- A hand-turned clamp screw, used at five places on a small telescope: three tip and hold the finder, one holds the diagonal, one the eyepiece.
- All run in M3 brass inserts, 4 mm long. From the insert's outer face, the tip must reach 4.9 mm (eyepiece), 5.1 mm (finder) and 5.9 mm (diagonal), and at the finder 0.7 mm more or less for adjustment.
- The fingers need about 4 mm between the head and the insert at every place, so that the head never lands first.
- Held parts weigh about 1 N; they must not slip out when the telescope is tipped.
- The tip bears on round ABS parts: 20.8 mm across at the finder, 23.2 mm at the diagonal and 31.7 mm at the eyepiece.
- Dew and cold fingers.
- 300,000 a year, so pennies matter.

One screw for all five places keeps the number high and the price low. The deepest place needs 5.9 mm, and 4 mm more keeps the head off the insert, so the shank is 10 mm long.

At this quantity it is cold formed in C10C steel: the shank is extruded, the head upset and knurled, and the thread rolled. Rolling starts from a 2.7 mm shank, and the last millimetre under the head stays at that size as run-out. Nickel plating resists dew.

The head is 5.5 mm across and 5.5 mm high, with edges broken by 0.4 mm. That is small, but enough for two fingertips: 50 N·mm gives about 50 / (0.2 × 3) = 83 N of clamp, far above the 1 N to be held. A larger head would invite overtightening on plastic.

The tip is flat and the full 3 mm wide, but on a round part it bears only along a strip, not over its whole 7 mm². The finder is the smallest and so the worst: at 83 N, in ABS with a modulus of 2,300 MPa, the strip is about 0.75 mm wide and 3 mm long, or 2.3 mm². The mean pressure is 83 / 2.3 = 36 MPa, close to the yield stress of ABS, about 40 MPa. The screw holds, but its edge may leave a small mark.

The part in OpenSCAD (millimetres):

```openscad
// Thumbscrew. M3 with a knurled head; its origin is on the tip.

$fn = 96;

thumb_l = 10;
thumb_head_d = 5.5;
thumb_head_h = 5.5;

r = thumb_head_d / 2;
top = thumb_l + thumb_head_h;

// The outline of (radius, height) points, revolved about the Z axis.
module turned(profile) {
    rotate_extrude() polygon(profile);
}

turned([
    [0, 0],
    [1.5, 0],
    [1.5, thumb_l - 1],
    [1.35, thumb_l - 1],
    [1.35, thumb_l],
    [r - 0.4, thumb_l],
    [r, thumb_l + 0.4],
    [r, top - 0.4],
    [r - 0.4, top],
    [0, top],
]);
```
